This part shuts one end of a compressed-air pipe and also rests that end on a machine's support pin, which the fitter can't see.

Datum is the pipe's end face. The pipe is 30 mm outside with a 20 mm bore. It is tapped M22 x 1.5, with full thread to 19 mm deep, behind a seat 22.8 mm across and 5 mm deep for a 19 x 2 O-ring. The pin is 12 mm across, on the pipe's axis. It reaches 15 mm inside the datum, and its bracket stands 10 mm outside. Pipe and part go in through a 32 mm round hole, and may meet the pin 2.5 mm off centre. The first air outlet is 140 mm in.

Test pressure is 10.5 bar, and the pin may bear 100 N sideways. The part is tightened to 20 Nm and comes out for cleaning. Yearly need: 300.

The pin must enter the pipe without letting air out, so the bore for it is blind and the body reaches into the pipe. It is turned from free-cutting steel bar and plated.

An 18 mm cone of 60° catches the 12 mm pin up to 3 mm off centre and leads it into a 12.3 mm bore, 24 mm deep. The head is 30 mm across and 3 mm thick: it passes the hole and stays 7 mm off the bracket. Being round, it gives a spanner no grip, so a socket for a 10 mm key is broached behind the pin's bore. Its corners measure 11.7 mm, so the key passes through. The pilot hole runs 3 mm deeper for chips, and 3.9 mm of floor remains behind the drill's point.

The neck, 19.6 x 3 mm, is the thread's relief and holds the O-ring at a fifth squeeze. The tail is 19 mm across, which clears the 20 mm bore, and ends 39 mm in, far short of the first outlet.

CAD program (CadQuery, mm):

```python
"""End plug. Outer face on z = 0, stud toward -Z; the datum, the pipe's end face, is at z = -3."""

from math import cos, radians, tan
import cadquery as cq

M22_D = 22
DRILL_ANGLE = 118
PIPE_D = 30
STUD_L, STUD_LEAD = 18, 1.5
STUD_TIP_D = M22_D - 2 * STUD_LEAD
NECK_D, NECK_W = 19.6, 3
PLUG_HEAD = 3
PLUG_L = 42
PLUG_CHAMFER = 1
PIN_BORE, PIN_DEPTH = 12.3, 24
CONE_D, CONE_ANGLE = 18, 60
SOCKET_AF, SOCKET_DEPTH = 10.1, 32  # for a 10 mm key, which reaches through the pin bore
PILOT_D, PILOT_DEPTH = 10.3, 35  # with room for the broach's chips


def point_length(d, angle=DRILL_ANGLE):
    """Height of a cone of diameter d, such as a drill's point."""
    return d / 2 / tan(radians(angle / 2))


def across_corners(af):
    return af / cos(radians(30))


def turned(outline):
    """A solid of revolution about Z, from (diameter, z) corners."""
    points = [(d / 2, z) for d, z in outline]
    return cq.Workplane("XZ").polyline(points).close().revolve(360, (0, 0, 0), (0, 1, 0))


def drilled(d, start, end):
    """A blind hole along Z, with the drill's point beyond its end."""
    tip = end + point_length(d) * (1 if end > start else -1)
    return turned([(0, start), (d, start), (d, end), (0, tip)])


plug = turned([
    (0, 0),
    (PIPE_D - 2 * PLUG_CHAMFER, 0),
    (PIPE_D, -PLUG_CHAMFER),
    (PIPE_D, -PLUG_HEAD),
    # The M22 stud with its neck
    (NECK_D, -PLUG_HEAD),
    (NECK_D, -PLUG_HEAD - NECK_W),
    (M22_D, -PLUG_HEAD - NECK_W),
    (M22_D, -PLUG_HEAD - STUD_L + STUD_LEAD),
    (STUD_TIP_D, -PLUG_HEAD - STUD_L),
    (STUD_TIP_D, -PLUG_L + PLUG_CHAMFER),
    (STUD_TIP_D - 2 * PLUG_CHAMFER, -PLUG_L),
    (0, -PLUG_L),
])

socket = cq.Workplane("XY").polygon(6, across_corners(SOCKET_AF)).extrude(-SOCKET_DEPTH)

result = (
    plug
    .cut(turned([(0, 0), (CONE_D, 0), (0, -point_length(CONE_D, CONE_ANGLE))]))
    .cut(drilled(PIN_BORE, 0, -PIN_DEPTH))
    .cut(drilled(PILOT_D, 0, -PILOT_DEPTH))
    .cut(socket)
)
```
